This is the main wall of a printing machine's pedestal; it stands on a base plate 47 mm above the floor, carries a head whose seat is at 662, and bears up to 1.8 kN from above. Measured from the floor and the middle of its front face, it takes a table guide with four M8 screws at ±52, 547 and 627 high, on which 1,230 N acts 102 ahead of the face; a 12 mm gland 125 to the right at 118; a 25 mm gland and a 12 mm grommet 133 to the left at 386 and 354; and, in the back, a mains inlet of 28 x 48, 100 to the left at 170, with the frame's M4 earth screw 70 above its middle. A wired control plate of 330 x 470, centred 231 behind the front and 357 high, goes in from the left, is serviced from the right and gives off some 50 W; the base leaves 482 of depth and 456 of width, and 200 shells are needed a year. Two plates of 9.53 mm are welded into the shell: a top plate, flush at 662, that the head is bolted to, and behind the guide's screws a backing of 150 x 117, tapped M8 for them.

The shell has to be a column, a cabinet and a mounting face at once. I cut it from 3.04 mm S235 on the laser and bend it into a U, 462 deep and 615 tall, so that front, right side and back are one piece without corner welds.

The left side stays open, because the control plate comes in there already wired. Two 30 mm flanges stiffen the open edges and take eight clinch nuts for a closing panel. The doorway on the right is 356 x 505, a little more than the control plate, so all of it can be reached. Even across the doorway, inlet and vents some 2,100 mm² of steel is left, and 1.8 kN puts less than 1 MPa on it.

The sheet is thick enough to tap M3 for the inlet. Twelve slots in the back, six low and six high, let the warm air rise out. It is powder-coated after welding.

The part in build123d (millimetres):

```python
"""Pedestal shell.

The origin is on the floor, 242 ahead of the middle of the front face; x runs to the back, y to the left, z up.
"""

import functools
import math
from dataclasses import dataclass, replace
from build123d import *

ADD = Mode.ADD
CUT = Mode.SUBTRACT
BACK, FRONT, LEFT, RIGHT, UP, DOWN = (1, 0, 0), (-1, 0, 0), (0, 1, 0), (0, -1, 0), (0, 0, 1), (0, 0, -1)
PITCH = {3: 0.5, 4: 0.7, 5: 0.8, 6: 1, 8: 1.25, 10: 1.5, 12: 1.75}  # ISO 261, coarse
CORE = {3: 2.5, 4: 3.3, 5: 4.2, 6: 5, 8: 6.8, 10: 8.5, 12: 10.2}  # tap drills
CLEAR = {3: 3.4, 4: 4.5, 5: 5.5, 6: 6.6, 8: 9, 10: 11}  # ISO 273, medium
CAP_HEAD = {3: (5.5, 2.5), 4: (7, 3), 5: (8.5, 4), 6: (10, 5), 8: (13, 6), 10: (16, 8)}  # ISO 4762: head, key
COUNTERBORE = {3: 6.5, 4: 8.2, 5: 9.8, 6: 11.2, 8: 14.5, 10: 17.5}
BUTTON_HEAD = {3: (5.7, 1.65, 2), 4: (7.6, 2.2, 2.5), 5: (9.5, 2.75, 3), 6: (10.5, 3.3, 4)}  # ISO 7380: head, height, key
SET_KEY = {4: 2, 5: 2.5, 6: 3, 8: 4}  # ISO 4026
CLINCH = {4: (5.4, 7.9), 5: (6.4, 8.7)}  # self-clinching nuts: shank, body
BRASS_TIP = (1.9, 0.9)  # of a set screw M4: diameter and length
ORIGIN = [(0, 0, 0)]
HERE = Location()


def both(half):
    return -half, half


def about(middle, width):
    return middle - width / 2, middle + width / 2


def step(point, way, by):
    return tuple(round(p + w * by, 3) for p, w in zip(point, way))


def against(way):
    return tuple(-w for w in way)


def facing(point, way, across=None):
    """The place at point whose z is way."""
    return Location(Plane(point, across or (LEFT if abs(way[0]) > 0.99 else Vector(BACK) - Vector(way).normalized() * Vector(way).normalized().X), way))


def outline(axis, at, points):
    """A sketch square to axis. Points are (y, z), (x, z) or (x, y); a third number rounds that corner."""
    plane = {"x": Plane.YZ.offset(at), "y": Plane.XZ.offset(-at), "z": Plane.XY.offset(at)}[axis]
    with BuildSketch(plane) as sketch:
        Polygon(*[p[:2] for p in points], align=None)
        for u, v, radius in [p for p in points if len(p) > 2 and p[2]]:
            fillet(sketch.vertices().sort_by_distance((u, v, 0))[0], radius)
    return sketch.sketch


def corners(u, v, radius=0):
    return [(u[0], v[0], radius), (u[1], v[0], radius), (u[1], v[1], radius), (u[0], v[1], radius)]


def prism(axis, span, points, mode=ADD):
    """An outline extruded along an axis, over span."""
    extrude(outline(axis, min(span), points), abs(span[1] - span[0]), dir={"x": BACK, "y": LEFT, "z": UP}[axis], mode=mode)


def block(x, y, z, mode=ADD, r=0, axis="z"):
    """A box between limits, its edges along axis rounded by r."""
    span, u, v = {"x": (x, y, z), "y": (y, x, z), "z": (z, x, y)}[axis]
    prism(axis, span, corners(u, v, r), mode)


def turned(profile, points=ORIGIN, way=UP, mode=ADD):
    """A profile of (diameter, height) pairs, revolved about way at each of the points."""
    with BuildSketch(Plane.XZ) as sketch:
        Polygon(*[(d / 2, z) for d, z in profile], align=None)
    solid = Solid.revolve(sketch.sketch.face(), 360, Axis.Z)
    add([facing(p, way) * solid for p in points], mode=mode)


def rod(points, way, d, length, mode=ADD, edge=0):
    ends = [(d - 2 * edge, 0), (d, edge), (d, length - edge), (d - 2 * edge, length)] if edge else [(d, 0), (d, length)]
    turned([(0, 0), *ends, (0, length)], points, way, mode)


def hole(points, way, d, depth):
    rod(points, way, d, depth, CUT)


def tapped(points, way, d, depth, through=False):
    """A thread at its major diameter; a blind one with the rest of its core hole."""
    below = depth + 2.5 * PITCH[d]
    end = [(0, depth)] if through else [(CORE[d], depth), (CORE[d], below), (0, below + 0.3 * CORE[d])]
    turned([(0, 0), (d, 0), (d, depth), *end], points, way, CUT)


def slot(axis, span, start, end, width, mode=CUT):
    """A slot with round ends between two centres."""
    with BuildSketch({"x": Plane.YZ.offset(span[0]), "y": Plane.XZ.offset(-span[0]), "z": Plane.XY.offset(span[0])}[axis]) as sketch:
        SlotCenterPoint(((start[0] + end[0]) / 2, (start[1] + end[1]) / 2), end, width)
    extrude(sketch.sketch, span[1] - span[0], dir={"x": BACK, "y": LEFT, "z": UP}[axis], mode=mode)


def hexagon(points, way, flats, length, mode=ADD):
    with BuildSketch() as sketch:
        RegularPolygon(flats / 2, 6, major_radius=False)
    solid = Solid.extrude(sketch.sketch.face(), (0, 0, length))
    add([facing(p, way) * solid for p in points], mode=mode)


def folded(path, thickness, radius):
    """Section of bent sheet. The path is its outer face and turns left at every bend."""
    ways = [(Vector(*b) - Vector(*a)).normalized() for a, b in zip(path, path[1:])]
    inward = [Vector(-w.Y, w.X) for w in ways]
    mitres = [inward[0], *[(a + b) / (1 + a.dot(b)) for a, b in zip(inward, inward[1:])], inward[-1]]
    bent = [0 < i < len(path) - 1 for i in range(len(path))]
    outer = [(*p, (radius + thickness) * b) for p, b in zip(path, bent)]
    inner = [(p[0] + m.X * thickness, p[1] + m.Y * thickness, radius * b) for p, m, b in zip(path, mitres, bent)]
    return outer + inner[::-1]


@dataclass(frozen=True)
class Screws:
    """A set of like screws: where their heads bear, the way they point, the length that they clamp, and the units that have them."""
    name: str
    kind: str
    d: int
    length: int
    seats: list
    way: tuple
    grip: float = 0
    units: tuple = (HERE,)

    def on(self, unit, own=None):
        """The same screws, as a piece of another unit sees them."""
        moves = [unit.inverse() * u for u in ([own] if own else self.units)]
        way = (Location((0, 0, 0), moves[0].orientation) * Pos(self.way)).position
        return replace(self, seats=[tuple((m * Pos(p)).position) for m in moves for p in self.seats], way=tuple(round(w, 9) for w in way))

    def clear(self, sunk=0, through=None, play=0, washer=0):
        """Clearance holes, with counterbores if the heads are sunk; play widens both, for a setting."""
        bore, wide = CLEAR[self.d] + play, COUNTERBORE[self.d] + play
        head = [(0, -sunk), (wide, -sunk), (wide, washer)] if sunk else [(0, 0)]
        turned([*head, (bore, washer), (bore, through or self.grip), (0, through or self.grip)], self.seats, self.way, CUT)

    def pierce(self, sheet):
        """Holes for their self-clinching nuts, in a sheet too thin to tap."""
        hole([step(p, self.way, self.grip) for p in self.seats], self.way, CLINCH[self.d][0], sheet)

    def nuts(self, sheet):
        return [u * facing(step(p, self.way, self.grip + sheet), self.way) * make_clinch_nut(self.d) for u in self.units for p in self.seats]

    def tap(self, through=0, lead=0):
        """Their threads: blind, or through a wall of that thickness; lead starts them early, on a drafted face."""
        mouths = [step(p, self.way, self.grip - lead) for p in self.seats]
        tapped(mouths, self.way, self.d, lead + (through or math.ceil(self.length - self.grip + 2 * PITCH[self.d])), bool(through))

    def copies(self):
        return [u * facing(p, against(self.way)) * make_screw(self.kind, self.d, self.length) for u in self.units for p in self.seats]

    def names(self, unit=None):
        count = len(self.seats)
        numbers = range(count * len(self.units)) if unit is None else range(unit * count, (unit + 1) * count)
        return [f"{self.name}-{n + 1}" for n in numbers]


CAP, BUTTON, GRUB, TIPPED, THUMB, PIVOT, HINGE, GUIDE, KING = "ISO4762", "ISO7380", "ISO4026", "brass tip", "thumb", "pivot", "hinge", "guide", "king"
SHOULDER = {PIVOT: (6, 4, 10, 4.5), HINGE: (6, 6, 10, 4.5), GUIDE: (8, 16, 13, 5.5), KING: (10, 10, 16, 7)}  # shoulder diameter and length; diameter and height of the ISO 7379 head
THUMB_HEAD = {4: (16, 9.5), 5: (20, 11.5)}  # DIN 464


@functools.cache
def make_screw(kind, d, length):
    shank = [(0, -length), (0.8 * d, -length), (d, 0.1 * d - length)]
    with BuildPart() as screw:
        if kind == CAP:
            (head, key), top = CAP_HEAD[d], d
            turned([*shank, (d, 0), (head, 0), (head, 0.9 * d), (0.9 * head, d), (0, d)])
        elif kind == BUTTON:
            head, top, key = BUTTON_HEAD[d]
            turned([*shank, (d, 0), (head, 0), (head, 0.15 * top), (0.85 * head, 0.55 * top), (1.3 * key, top), (0, top)])
        elif kind == GRUB:
            top, key = 0, SET_KEY[d]
            turned([*shank, (d, 0), (0, 0)])
        elif kind == TIPPED:  # drawn in one with its tip
            (tip, out), top, key = BRASS_TIP, 0, SET_KEY[d]
            turned([(0, -length), (tip, -length), (tip, out - length), *[(u, z + out) for u, z in shank[1:]], (d, 0), (0, 0)])
        elif kind == THUMB:
            (head, top), key = THUMB_HEAD[d], 0
            turned([*shank, (d, 0), (head / 2, 0), (head / 2, 0.6 * top), (head, 0.6 * top), (head, top - 0.5), (head - 1, top), (0, top)])
        else:
            (pin, reach, head, top), key = SHOULDER[kind], CAP_HEAD[d][1] - 1
            turned([*shank, (d, -reach), (pin - 0.04, -reach), (pin - 0.04, 0), (head, 0), (head, top - 0.5), (head - 1, top), (0, top)])
        if key:
            hexagon([(0, 0, top)], DOWN, key, 0.35 * d if kind == BUTTON else 0.55 * d, CUT)
    return screw.part


def make_clinch_nut(d):
    shank, body = CLINCH[d]
    with BuildPart() as part:
        turned([(d, -0.9), (shank, -0.9), (shank, 0), (body, 0), (body, 2), (d, 2)])
    return part.part


BASE_TOP = 47
PED_FRONT = 242
PED_BACK = 704
PED_HALF = 174
PED_TOP = 662
PED_SHEET = 3.04
PED_INSIDE = PED_HALF - PED_SHEET
PED_FLANGE = 30  # the left side is a screwed panel
DOORWAY_X, DOORWAY_Z = (295, 651), (105, 610)
FRONT_HOLES = {"pedal": (-125, 118), "servo": (133, 386), "jet": (133, 354)}
GROMMET_HOLE, SMALL_GLAND, LARGE_GLAND, GLAND_PLAY = 12, 12, 25, 0.2
FRONT_BORES = {"pedal": SMALL_GLAND + GLAND_PLAY, "servo": LARGE_GLAND + GLAND_PLAY, "jet": GROMMET_HOLE}
INLET = Pos(PED_BACK, 100, 170)
KNEE_Z = 762
TABLE = Pos(PED_FRONT, 0, KNEE_Z)


def grid(us, vs):
    return [(u, v) for u in us for v in vs]


INLET_SCREWS = Screws("Inlet screw", BUTTON, 3, 8, [(3, y, 0) for y in both(20)], FRONT, 3, (INLET,))
FRAME_EARTH_SCREW = Screws("Frame earth screw", CAP, 4, 6, [(-PED_SHEET - 1, 0, 70)], BACK, 1, (INLET,))
SIDE_SCREWS = Screws("Side panel screw", BUTTON, 5, 10, [(x, PED_HALF, z) for x, z in grid((PED_FRONT + 20, PED_BACK - 20), (90, 270, 450, 630))], RIGHT, PED_SHEET)
GUIDE_LOW_SCREWS = Screws("Lower guide screw", CAP, 8, 25, [(-12, y, z) for y, z in grid(both(52), (-215, -135))], BACK, 12 + PED_SHEET, (TABLE,))

with BuildPart() as shell:
    prism("z", (BASE_TOP, PED_TOP), folded([(PED_FRONT + PED_FLANGE, PED_INSIDE), (PED_FRONT, PED_INSIDE), (PED_FRONT, -PED_HALF), (PED_BACK, -PED_HALF), (PED_BACK, PED_INSIDE), (PED_BACK - PED_FLANGE, PED_INSIDE)], PED_SHEET, PED_SHEET))
    block(DOORWAY_X, (-PED_HALF, -PED_INSIDE), DOORWAY_Z, CUT, 2, "y")
    for name, (y, z) in FRONT_HOLES.items():
        hole([(PED_FRONT, y, z)], BACK, FRONT_BORES[name], PED_SHEET)
    GUIDE_LOW_SCREWS.on(HERE).clear()
    _, y, z = INLET.position
    block((PED_BACK - PED_SHEET, PED_BACK), about(y, 28), about(z, 48), CUT, 2, "x")
    INLET_SCREWS.on(HERE).tap(PED_SHEET)
    for screws in (FRAME_EARTH_SCREW, SIDE_SCREWS):  # the earth tag's seat is kept bare of powder
        screws.on(HERE).pierce(PED_SHEET)
    for i in range(6):  # vents in the back
        slot("x", (PED_BACK - PED_SHEET, PED_BACK), (-60, 500 + 16 * i), (60, 500 + 16 * i), 6)
        slot("x", (PED_BACK - PED_SHEET, PED_BACK), (-110, 120 + 16 * i), (10, 120 + 16 * i), 6)

result = shell.part
```
